- Carries the battery's current from a screw terminal into a circuit board. Two per aircraft, 1000 a year.
- Datum: underside of the board. The board is 2 mm thick with a 14.1 mm hole and solder copper on top.
- Below stands the terminal post, 14 mm across, tapped M8. Its face lies 0.5 mm under the datum.
- From above come an M8 screw and a conical spring washer, 18 mm across with an 8.4 mm bore.
- Current: 116 A steady, 444 A for 3 s.
- The contact must stay tight for years of vibration, so the screw's force may not pass through the laminate.
- It sits in a closed bay, though damp can get in.

Laminate creeps under a screw, and a contact that loosens at 444 A burns. So this bush carries the whole clamping force in metal, from washer to post.

It is turned from C360 brass, which machines cleanly and solders well, then tinned for both the solder and the contact. The barrel is 14 mm across, 0.05 mm clear of the hole all round. It passes the 2 mm board and stands 0.5 mm proud below, where it meets the post. The ring of contact is π/4 × (14² − 8.4²) = 99 mm², so the peak is 4.5 A/mm².

An 18 mm flange, 4 mm thick, lies on the board's copper. It overlaps the hole by about 2 mm for the solder, and is as wide as the washer. The total length is 4 + 2 + 0.5 = 6.5 mm. The 8.4 mm bore clears the screw.

The conical washer bears on its rim, up to 2 mm outside the barrel, where only the flange lies between it and the laminate. At 300 MPa a 1.5 mm flange yields under (π × 14 × 1.5² / 6) × 300 / 2 = 2.5 kN, but an M8 screw pulls with about 10 kN. The 14 mm post doesn't reach under the laminate, so nothing props the flange there: a thin one dishes, bends the board and strains the solder, and the screw loses some of its pull. So the flange is 4 mm thick, and carries the rim's force to the barrel at 10,000 × 2 / (π × 14 × 4² / 6) = 171 MPa. With the washer 2.2 mm high when tight, a 16 mm screw still reaches 16 − 2.2 − 6.5 = 7.3 mm into the post's thread.

The part in FreeCAD (millimetres):

```python
"""Terminal bush. z = 0 is the flange's outer face, and z runs down toward the post; the board's underside is at z = 6."""

import FreeCAD as App
import Part
from FreeCAD import Vector

BOARD_T = 2
TERMINAL_BUSH = (14, 8.4)
TERMINAL_FLANGE = (18, 4)  # thick enough to carry the washer's rim, which bears 2 mm outside the barrel
TERMINAL_PROUD = 0.5

TERMINAL_L = TERMINAL_FLANGE[1] + BOARD_T + TERMINAL_PROUD

barrel = Part.makeCylinder(TERMINAL_BUSH[0] / 2, TERMINAL_L)
flange = Part.makeCylinder(TERMINAL_FLANGE[0] / 2, TERMINAL_FLANGE[1])
bore = Part.makeCylinder(TERMINAL_BUSH[1] / 2, TERMINAL_L + 2, Vector(0, 0, -1))

bush = barrel.fuse(flange).cut(bore).removeSplitter()

result = bush
Part.show(result)
```
